- Top half of a toy puppy's trunk; carries the head and tail and closes the leg joints. 200,000 a year.
- Datum: on the seam plane's centreline, 14 mm behind the front leg pivots; x left, y rearward, z up.
- Lower half: meets at z = 0, rising to 2.9 across the chest, with a 1.2 mm high lip 1.1 mm inside the outer face; four 2 mm screws come from below at (±7.4, -15.2) and (±7.4, 15), through seats at z = -2.1.
- Legs: 7.8 mm pegs along x at y = -14 and 17.5, z = 0, with 10.2 mm flanges from x = ±10.8 to ±13.4. Two notches, above and below, cut each flange down to a 5.8 mm core and leave two wings; round a 2 mm stop in each notch, the legs swing ±45°. A 6.5 x 1 mm O-ring round each peg, at x = ±14.75, keeps the leg's pose. A paw 28.5 mm below is pulled sideways with 67 N.
- Head: 13.25 mm spherical socket at (0, -16.1, 23.9), with fins to stop its turn at ±30°; leans ±10°. A 3 x 2.8 mm plug must pass through.
- Tail: soft 7.7 mm peg with 12 x 3.2 mm flange 4.4 mm inside its root, which lies at (0, 23.8, 11.9), leaning back 29°; 90 N pull.
- Two contact clips at y = -9.1 and 12.5, tops at z = 8, must not lift.
- Switch board, 10.4 x 7.6 x 1 mm: centred on (0, -16.7), top at z = -1.1, must not lift.
- Tools: two slides at most.

The part joins a head, a tail and four legs, so I mould the seats for all of them into one ABS shell with 1.5 mm walls.

The neck is a 13 mm ball on an 8.6 mm stem. Its 4.6 mm bore passes the plug, which measures 4.1 mm across its corners. Two lugs meet the head's fins at the ends of the turn. The ball needs both slides, so everything else must draw straight.

The leg seats are therefore half-round, 8.05 mm across, and chamfered at the seam. A 2 mm rib behind each one stops the swing. The tail's bore leans 29°, so its sides are eased upright to let the tool out. The tail's flange bears on a flat shoulder inside: 90 N over some 55 mm², without its chamfered rim, is 1.6 MPa.

A pad under the neck spreads its load to the front screw bosses. Two ribs end 0.2 mm above the contact clips and keep them down.

The part in build123d (millimetres):

```python
"""Upper body."""

import math
from functools import cache
from build123d import *

WALL = 1.5
RIB = 1.2
DRAFT = 1
PLAY = 0.1
BODY_SEAM = 2.1
LIP_HEIGHT = 1.2
BODY_LIP = 1
RUN = 0.25
SOFT_BORE = 7.5
SOFT_FLANGE_D = 12
SOFT_FLANGE = 3.2
SOFT_LEAD = 0.8
PILOT_D = 1.7
PILOT_DRAFT = 0.6
BOSS_D = 4.2
TRACK = 38
SHOULDER_Y = -14
HIP_Y = 17.5
THIGH_FLAT = 2.6
PEG_D = 7.8
PEG_FLANGE_D = 10.2
PEG_NECK = 3
PEG_FLANGE = 2.6
LEAD_IN = 0.4
BODY = dict(rows=[(-24, 16.5, -9, 15.2, 0), (-14, 16.4, -13.2, 14.6, 0), (-1, 16, -13.3, 12, 0),
                  (10, 16, -12.6, 12.8, 0), (20, 16.2, -12, 14.6, 0), (29, 16.2, -11.5, 16, 0)],
            full=(2.2, 2.6), back=(23.3, 5, 2.8), front=(29, 3.2, 0))
ARCH_HALF, ARCH_FLAT, ARCH_RISE, ARCH_Y = 13.2, 7, 2.9, -17  # the seam rises to a level stretch across the chest
COLLAR_AT, COLLAR_R, COLLAR_FLARE, COLLAR_DEPTH, COLLAR_ROUND = (0, -11, 15.3), 8.5, 30, 8, 3  # the shoulders swell toward the head
SEAT_D, STOP_WIDTH, STOP_LENGTH, STOP_DROP = 13, 2, 5, 3.1  # the legs' seats and stops
SEAT_OUT = TRACK / 2 - THIGH_FLAT - PLAY
SEAT_IN = SEAT_OUT - PEG_NECK + 2 * PLAY
BODY_SCREWS = [(s * x, y) for x, y in ((7.4, -15.2), (7.4, 15)) for s in (1, -1)]
BODY_BOSS_Z = -2.1
SWITCH_BOARD = (10.4, 7.6, 1)
CELL_Y = 1.7
BAY_HALF = 9.7
BAY_END_WALL = 2.1
CONTACT_SHEET = 0.2
CONTACT_RADIUS = 0.8
CONTACT_TOP = 7
TAIL_Y, TAIL_Z, TAIL_LEAN, TAIL_COLLAR_D = 23.8, 11.9, 29, 8.4
TAIL_SEAT, TAIL_EASE = 4.4, 0.7  # the depth of the flange's seat
HEAD_Y, HEAD_Z, HEAD_TILT = -14, 16.2, 15
BALL_D, BALL_Y, BALL_TOP, NECK_D, NECK_BORE = 13, 8, 5.4, 8.6, 4.6  # the bore passes the supply's plug
LUG_D = 3
LUG_REACH = 7.6
FAR = 70
ALONG_Y = Plane((0, 0, 0), x_dir=(-1, 0, 0), z_dir=(0, 1, 0))
HEAD_IN_BODY = Pos(0, HEAD_Y, HEAD_Z) * Rot(90 + HEAD_TILT, 0, 0)
BALL_AT = (HEAD_IN_BODY * Pos(0, BALL_Y, 0)).position
TAIL_ROOT = Pos(0, TAIL_Y, TAIL_Z) * Rot(-TAIL_LEAN, 0, 0)
TAIL_WAIST = (TAIL_ROOT * Pos(0, 0, -TAIL_SEAT / 2)).position
COLLAR_PLACE = Pos(COLLAR_AT) * Rot(HEAD_TILT, 0, 0)
LEG_SEATS = [(s, y) for y in (SHOULDER_Y, HIP_Y) for s in (1, -1)]
TAPER = math.tan(math.radians(DRAFT))


def squircle(turn, fullness):
    """The point of a unit superellipse that lies in the direction turn."""
    c, s = math.cos(math.radians(turn)), math.sin(math.radians(turn))
    reach = (abs(c) ** fullness + abs(s) ** fullness) ** (-1 / fullness)
    return reach * c, reach * s


def row_at(rows, place):
    """The sizes between two rows, on curves that never overshoot them."""
    k = sum(row[0] <= place for row in rows)
    if k in (0, len(rows)):
        return rows[max(k - 1, 0)][1:]
    a, b, c, d = (rows[min(max(i, 0), len(rows) - 1)] for i in range(k - 2, k + 2))
    step, sizes = c[0] - b[0], []
    t = (place - b[0]) / step
    for i in range(1, len(a)):
        rate = (c[i] - b[i]) / step
        before, after = ((q[i] - p[i]) / (q[0] - p[0]) if p is not q else rate for p, q in ((a, b), (c, d)))
        start, end = (2 * rate * other / (rate + other) if rate * other > 0 else 0 for other in (before, after))
        sizes.append(b[i] + (c[i] - b[i]) * t * t * (3 - 2 * t) + step * t * (1 - t) * (start * (1 - t) - end * t))
    return sizes


def loop(points):
    return Wire([Edge.make_spline([Vector(p) for p in points], periodic=True, parameters=list(range(len(points) + 1)))])


def egg_sections(form, wall=0):
    """25 sections from tip to tip, of 24 points each; the 13th is the largest."""
    sections = []
    for k in range(25):
        depth, fullness, lift = form["front" if k >= 12 else "back"]
        along, size = squircle(174 - 7 * k, fullness)
        z = along * (depth - wall)
        half, bottom, top, mid = row_at(form["rows"], z)
        points = []
        for turn in range(-90, 270, 15):
            x, y = squircle(turn, form["full"][0 < turn < 180])
            y *= (top - mid if y > 0 else mid - bottom) - wall
            points.append(Vector(size * x * (half - wall), mid + size * y + (1 - size) * lift, z))
        sections.append(points)
    return sections


def egg(form, plane, wall=0):
    return Solid.make_loft([loop(map_to(plane, points)) for points in egg_sections(form, wall)])


def map_to(plane, points):
    return [plane.from_local_coords(p) for p in points]


@cache
def body_form(wall=0):
    return egg(BODY, ALONG_Y, wall)


def collar_form(wall=0):
    """The swelling of the shoulders under the head; with wall, the room under it."""
    flare = math.radians(COLLAR_FLARE)
    top, base = (COLLAR_R + depth * math.tan(flare) - wall / math.cos(flare) for depth in (wall, COLLAR_DEPTH))
    with BuildPart() as collar:
        with BuildSketch(Plane.XZ) as profile:
            Polygon((0, -COLLAR_DEPTH), (base, -COLLAR_DEPTH), (top, -wall), (0, -wall), align=None)
            fillet(profile.vertices().sort_by(Axis.X)[-2], COLLAR_ROUND - wall)
        revolve(axis=Axis.Z)
    return COLLAR_PLACE * collar.part


@cache
def trunk_form(wall=0):
    return body_form(wall) + collar_form(wall)


def prism(wire, z0, z1):
    return Solid.extrude(Pos(0, 0, z0) * Face(wire), (0, 0, z1 - z0))


def block(x0, x1, y0, y1, z0, z1):
    return Solid.make_box(abs(x1 - x0), abs(y1 - y0), abs(z1 - z0), Plane((min(x0, x1), min(y0, y1), min(z0, z1))))


def rod(d, start, way, length):
    return Solid.make_cylinder(d / 2, length, Plane(start, z_dir=way))


def pin(x, y, d, z0, z1):
    return rod(d, (x, y, z0), (0, 0, z1 - z0), abs(z1 - z0))


def post(x, y, d, z0, z1, draft=DRAFT):
    return Solid.make_cone(d / 2 + math.tan(math.radians(draft)) * abs(z1 - z0), d / 2, abs(z1 - z0), Plane((x, y, z0), z_dir=(0, 0, z1 - z0)))


def rib(x0, x1, y0, y1, z0, z1):
    grow, wide, deep = TAPER * abs(z1 - z0), abs(x1 - x0), abs(y1 - y0)
    wedge = Solid.make_wedge(wide, abs(z1 - z0), deep, -grow, -grow, wide + grow, deep + grow)
    return Pos((x0 + x1) / 2, (y0 + y1) / 2, z1) * Rot(90 if z0 > z1 else -90, 0, 0) * Pos(-wide / 2, 0, -deep / 2) * wedge


def pilot(x, y, mouth, end):
    """The hole in which a screw forms its thread."""
    depth = abs(end - mouth)
    return Solid.make_cone(PILOT_D / 2, PILOT_D / 2 - depth * math.tan(math.radians(PILOT_DRAFT)), depth, Plane((x, y, mouth), z_dir=(0, 0, end - mouth)))


def soft_seat(seat):
    """The bore of the tail's peg, and the room for its flange behind a flat shoulder."""
    flange, end = SOFT_FLANGE_D / 2 + 2 * PLAY, -seat - SOFT_FLANGE - PLAY
    with BuildPart() as room:
        with BuildSketch(Plane.XZ):
            Polygon((0, end), (flange - SOFT_LEAD, end), (flange, end + SOFT_LEAD), (flange, -seat), (SOFT_BORE / 2, -seat), (SOFT_BORE / 2, 1), (0, 1), align=None)
        revolve(axis=Axis.Z)
    return room.part


def seam_band(brim, wall, depth):
    """The inside of a shell's thickened edge, with draft from the seam on."""
    return Solid.make_loft([Pos(0, 0, z) * brim(wall + TAPER * z * math.copysign(1, depth)) for z in (-depth / 3, depth)], ruled=True)


def body_plan(wall):
    """The outline of the body at its seam."""
    flank = [(points[6].X, points[6].Z) for points in egg_sections(BODY, wall)]
    return loop(flank + [(-x, y) for x, y in flank[::-1]])


def below_seam(lift=0):
    with BuildPart() as below:
        add(block(-FAR, FAR, -FAR, FAR, -FAR, lift))
        with BuildSketch(Plane.XZ.offset(-ARCH_Y)):
            with BuildLine():
                for s in (1, -1):
                    Spline((s * ARCH_FLAT, lift + ARCH_RISE), (s * ARCH_HALF, lift), tangents=((s, 0), (s, -0.6)))
                Line((-ARCH_FLAT, lift + ARCH_RISE), (ARCH_FLAT, lift + ARCH_RISE))
                Line((ARCH_HALF, lift), (-ARCH_HALF, lift))
            make_face()
        extrude(amount=FAR + ARCH_Y, dir=(0, -1, 0))
    return below.part


def body_lap(wall, height, clear):
    """All that lies under the seam, with the lap joint's step on top: along the flanks between the leg seats, and across chest and rump."""
    with BuildPart() as lap:
        add(prism(body_plan(wall), -1, 8))
        add(below_seam(height), mode=Mode.INTERSECT)
        add([block(s * (ARCH_FLAT - clear), s * FAR, y - math.copysign(SEAT_D / 2 + clear, y), math.copysign(FAR, y), -2, 9) for s, y in LEG_SEATS], mode=Mode.SUBTRACT)
        add(below_seam())
    return lap.part


def body_shell(side, standing=()):
    """The hollow body with a flat seat for each leg; side is 1 for the upper half and -1 for the lower.
    A rib behind each seat ends the leg's swing. Both shells have one, so the two wings of the leg's flange share the load."""
    form = trunk_form if side > 0 else body_form
    with BuildPart() as room:
        add(form(WALL))
        add(seam_band(body_plan, BODY_SEAM, side * 18), mode=Mode.INTERSECT)
        add([rod(PEG_FLANGE_D + 0.4, (s * (SEAT_IN + 0.6), y, 0), (-s, 0, 0), PEG_FLANGE + 0.9) for s, y in LEG_SEATS])
        seats = [rib(s * (SEAT_IN + PLAY / 2), s * 18, y - SEAT_D / 2, y + SEAT_D / 2, side * 14, 0) for s, y in LEG_SEATS]
        stops = [rib(s * SEAT_OUT, s * (SEAT_IN - STOP_LENGTH), y - STOP_WIDTH / 2, y + STOP_WIDTH / 2, side * 14, side * STOP_DROP) for s, y in LEG_SEATS]
        add([*seats, *stops, *standing], mode=Mode.SUBTRACT)
    with BuildPart() as drums:
        add([rod(SEAT_D, (s * (SEAT_OUT + 1), y, 0), (-s, 0, 0), 5.8) for s, y in LEG_SEATS])
        add(rib(PLAY - SEAT_OUT, SEAT_OUT - PLAY, -FAR, FAR, -side, side * (SEAT_D / 2 + PLAY)), mode=Mode.INTERSECT)
    with BuildPart() as shell:
        add([form(), drums.part])
        add(room.part, mode=Mode.SUBTRACT)
    return shell.part


def leg_bores():
    """Bores for the leg pegs. Their edges on the seam are chamfered, so that the shells close over the O-rings without nipping them."""
    bore = (PEG_D + RUN) / 2
    with BuildPart() as hole:
        with BuildSketch(Plane.YZ):
            Circle(bore)
            Polygon((bore + LEAD_IN, 0), (bore - LEAD_IN, 1.4), (LEAD_IN - bore, 1.4), (-bore - LEAD_IN, 0), (LEAD_IN - bore, -1.4), (bore - LEAD_IN, -1.4), align=None)
        extrude(amount=SEAT_OUT - SEAT_IN + 1)
    return [Pos(s * (SEAT_IN - 2 * PLAY), y, 0) * Rot(0, 0, 90 - 90 * s) * hole.part for s, y in LEG_SEATS]


x, y, z = BALL_AT
flange_end = TAIL_ROOT * Pos(0, 0, -TAIL_SEAT)
with BuildPart() as tail_boss:
    with BuildSketch(Plane.XY):
        with Locations((0, flange_end.position.Y)):
            Ellipse(SOFT_FLANGE_D / 2 + 0.1, (SOFT_FLANGE_D / 2 + 0.1) * math.cos(math.radians(TAIL_LEAN)))
    extrude(amount=16)
    split(bisect_by=Plane(flange_end))
with BuildPart() as shell:
    add(body_shell(1))
    add(body_lap(BODY_LIP, LIP_HEIGHT + 0.15, 0.2), mode=Mode.SUBTRACT)
    # Screw bosses; the front pair has wings that hold the switch board down
    standing = [post(bx, by, BOSS_D, 18, BODY_BOSS_Z) for bx, by in BODY_SCREWS]
    standing += [rib(bx, math.copysign(4.2, bx), by - RIB / 2, by + RIB / 2, 18, BODY_BOSS_Z + SWITCH_BOARD[2]) for bx, by in BODY_SCREWS[:2]]
    # A pad spreads the neck's load to those bosses, a rib over each cell contact keeps it on its tab, and a boss gives the tail's flange a flat seat
    standing.append(post(x, y + 0.6, NECK_D + 4.4, 18, 11))
    keeper_z = CONTACT_TOP + CONTACT_RADIUS + CONTACT_SHEET + 0.2
    standing += [Pos(0, CELL_Y + s * (BAY_HALF + BAY_END_WALL / 2)) * rib(-RIB / 2, RIB / 2, -1.4, 1.4, 18, keeper_z) for s in (1, -1)]
    add([feature & trunk_form(WALL / 2) for feature in [*standing, tail_boss.part]])
    # The neck: a hollow ball with two lugs that limit its turn
    with Locations(BALL_AT):
        Sphere(BALL_D / 2)
    add([pin(x, y, NECK_D, 12.4, z), rod(LUG_D, (-LUG_REACH, y, z), (1, 0, 0), 2 * LUG_REACH)])
    flare = Solid.make_cone(NECK_BORE / 2, NECK_BORE / 2 + 0.5, BALL_TOP, Plane(BALL_AT))
    add([post(x, y, NECK_BORE, 8, z), flare, pin(x, y, BALL_D, z + BALL_TOP, z + BALL_D)], mode=Mode.SUBTRACT)
    # The tail's seat
    add(TAIL_ROOT * Solid.make_cone(TAIL_COLLAR_D / 2 + 1, TAIL_COLLAR_D / 2 + 0.3, 1.6, Plane.XY.offset(-1.6)))
    add([TAIL_ROOT * soft_seat(TAIL_SEAT), TAIL_ROOT * pin(0, 0, TAIL_COLLAR_D + 1, 0, 3)], mode=Mode.SUBTRACT)
    # The bore's sides are eased upright, so that it draws with the mould
    add(Pos(TAIL_WAIST) * block(-(SOFT_BORE + PLAY) / 2, (SOFT_BORE + PLAY) / 2, -TAIL_EASE, TAIL_EASE, -TAIL_SEAT, TAIL_SEAT), mode=Mode.SUBTRACT)
    add(leg_bores() + [pilot(bx, by, BODY_BOSS_Z, 8) for bx, by in BODY_SCREWS], mode=Mode.SUBTRACT)

result = shell.part
```
